At the end of a lifting boom, two parallel steel cheeks carry the tilting head. They need holding at the right distance in the middle of their span. The cheeks are 8 mm thick, with inner faces 80 mm apart, and each has a 9 mm hole on a common axis. A moving link passes within 16 mm of that axis, between the cheeks.

When the machine stands across a 1:12 slope, a 200 kg pane pushes sideways on the head with about 165 N. The tie must keep the cheeks from closing or spreading, and it has to come out again for service. Outdoor sites; one per machine, 100 a year.

The distance between the cheeks sets the length: exactly 80 mm, with both ends faced square so that they act as stops against closing. Against spreading, each end is tapped M8, which suits the 9 mm holes and lets the tie be removed. The threads are 18 mm deep, more than two diameters.

A diameter of 20 mm leaves 6 mm to the passing link and a solid wall of 6 mm round the threads. The 165 N side load is small for either the bar or the screws, so stiffness and a broad end face matter more than strength.

I cut it from ground shaft bar. The hardness is not needed, but the bar is already round and to size. Only facing, 1 mm chamfers and tapping remain.

The part in build123d (millimetres):

```python
"""Cheek tie."""

import math
from build123d import *

INNER_W = 80
PIN_D = 20
CHEEK_Y = INNER_W / 2
BASE = (Align.CENTER, Align.CENTER, Align.MIN)
CUT = Mode.SUBTRACT


def tan(degrees):
    return math.tan(math.radians(degrees))


def round_bar(d, start, end, mode=Mode.ADD):
    """A cylinder from one point to another."""
    way = Vector(end) - Vector(start)
    with Locations(Location(Plane(origin=start, z_dir=way))):
        Cylinder(d / 2, way.length, align=BASE, mode=mode)


def drilled(d, mouth, way, depth):
    """A blind hole, with the drill's point."""
    with Locations(Location(Plane(origin=mouth, z_dir=way))):
        Cylinder(d / 2, depth, align=BASE, mode=CUT)
        with Locations((0, 0, depth)):
            Cone(d / 2, 0, d / 2 / tan(59), align=BASE, mode=CUT)


def tapped(d, mouth, way, depth):
    """A blind threaded hole, with the point of its tap drill."""
    core = d - {5: 0.8, 6: 1, 8: 1.2, 10: 1.5, 12: 1.8, 20: 2.5}[d]
    drilled(core, mouth, way, depth + 2.5 * (d - core))
    round_bar(d, mouth, Vector(mouth) + Vector(way) * depth, CUT)


def rims(part):
    return part.edges().filter_by(GeomType.CIRCLE)


d = PIN_D
length = 2 * CHEEK_Y

with BuildPart() as part:
    Cylinder(d / 2, length)
    chamfer(rims(part), 1)
    for side in (-1, 1):
        tapped(8, (0, 0, side * length / 2), (0, 0, -side), 18)

result = part.part
```
